After a transformer's core has been closed, each coil must be pressed down onto its supports. This is done from the rear, at both sides of each coil.

- Datum: the coil's axis and top face. The underside of the upper clamps is 12 mm above that face, within 0.7 mm.
- The two clamps are plates on edge, 4 mm thick, with their outer faces 60 mm in front of the axis and 60 mm behind it. The load must reach both. The core between them is level with their undersides.
- The windings to be pressed lie from 38 to 72.2 mm beside the axis. The core leg ends at 35 mm, and a sheet stands at 76.5 mm.
- Nothing may work loose under hum or in a short circuit. Varnish is baked over everything afterwards.
- 220 °C; insulating.
- Twelve in each transformer: 4,800 a year.

The gap varies from coil to coil, so each pair consists of two equal wedges laid head to tail. They are sawn from class 220 glass polyester strip, which insulates and stays rigid when hot, and milled to a taper.

Each wedge runs from 9 to 3 mm, so the pair is 9 + 3 = 12 mm high when level, with parallel outer faces. Sliding one by 20 mm changes the height by 20 × 6 / 160 = 0.75 mm, which covers the variation. At a length of 160 mm the shifted wedge still reaches the outer faces of both clamps.

The slope of 6 in 160 needs a friction coefficient of only 0.04 to hold, so the pair stays where it is driven until the varnish bonds it.

The width of 40 mm spans both windings, from 38 to 72.2 mm, and fits the 41.5 mm between leg and sheet. The lower wedge is held still while the upper is driven, which spares the coil's end.

The model, in FreeCAD:

```python
"""Block wedge."""

import FreeCAD as App
import Part
from FreeCAD import Vector

BLOCK_W = 40
BLOCK_WEDGE = (160, BLOCK_W, 9, 3)  # length, width, thick and thin end; a pair over a coil fills 10.5 to 13.5


def folding_wedge(length, width, thick, thin):
    """One of a pair that grows thicker as it is driven together. Origin in the middle of the flat face; the thin end points to +x."""
    profile = Part.makePolygon([
        Vector(-length / 2, -width / 2, 0),
        Vector(length / 2, -width / 2, 0),
        Vector(length / 2, -width / 2, thin),
        Vector(-length / 2, -width / 2, thick),
        Vector(-length / 2, -width / 2, 0),
    ])
    return Part.Face(profile).extrude(Vector(0, width, 0))


def make_block_wedge():
    """Two pairs under the upper clamps press each coil onto its blocks."""
    return folding_wedge(*BLOCK_WEDGE)


result = make_block_wedge()
Part.show(result)
```
